- 2,000 a year, four in each robot gripper.
- Job: take the preload of an M6 wrist screw past a nylon frame, so that the joint doesn't creep loose.
- Datum: the wrist face, which is steel or aluminium and flat.
- Frame: a reamed 9.5 mm bore runs from the wrist face up to a spot-faced seat at 8.5 mm. Above the seat is an 11.5 mm counterbore.
- Screw: M6 socket head, 10 mm across, bearing 9.5 mm above the wrist face. Tightened to 4 N m, about 3.3 kN.
- The frame must be nipped too, and the sleeve must stay in it when the gripper is off the arm.
- Dry indoor air.

3.3 kN has to pass through a ring between a 6.6 mm screw hole and a 9.5 mm bore. At the chamfered end the ring is 8.76 mm outside, so the stress is 3,300 / 26 = 127 MPa. That is comfortable for 303 stainless, which also turns freely and needs no plating.

The shank is 9.56 mm over its knurl, 0.06 mm more than the bore, so it presses in and stays. An 11 x 1 mm head rests on the nylon seat and spreads the nip.

Length under the head is the size that matters. At 8.45 mm the sleeve stops 0.05 mm short of the wrist: the screw first squeezes the nylon by that much, then the steel bottoms and takes the rest. A sleeve longer than 8.5 mm would leave the frame loose. The shank's end and the underside of the head are therefore turned in one setting, before the sleeve is parted off.

CAD program (FreeCAD, mm):

```python
"""Crush sleeve. Origin under the head; the shank is knurled."""

import FreeCAD as App
import Part
from FreeCAD import Vector

M6_CLEAR = 6.6
LEAD_IN = 0.4
HUB_T = 16
MOUNT_SEAT = 6.5
SLEEVE_D, SLEEVE_PRESS, SLEEVE_HEAD_D, SLEEVE_HEAD_T = 9.5, 0.06, 11, 1
SLEEVE_SHORT = 0.05  # the head nips its spot-faced seat, then the sleeve meets the wrist and takes the screw's preload
SLEEVE_L = HUB_T - MOUNT_SEAT - SLEEVE_HEAD_T - SLEEVE_SHORT

shank = Part.makeCylinder((SLEEVE_D + SLEEVE_PRESS) / 2, SLEEVE_L, Vector(0, 0, -SLEEVE_L))
shank = shank.makeChamfer(LEAD_IN, [e for e in shank.Edges if abs(e.CenterOfMass.z + SLEEVE_L) < 0.01])

head = Part.makeCylinder(SLEEVE_HEAD_D / 2, SLEEVE_HEAD_T)
head = head.makeChamfer(LEAD_IN / 2, [e for e in head.Edges if abs(e.CenterOfMass.z - SLEEVE_HEAD_T) < 0.01])

hole = Part.makeCylinder(M6_CLEAR / 2, SLEEVE_L + SLEEVE_HEAD_T + 2, Vector(0, 0, -SLEEVE_L - 1))
sleeve = shank.fuse(head).removeSplitter().cut(hole)

result = sleeve
Part.show(result)
```
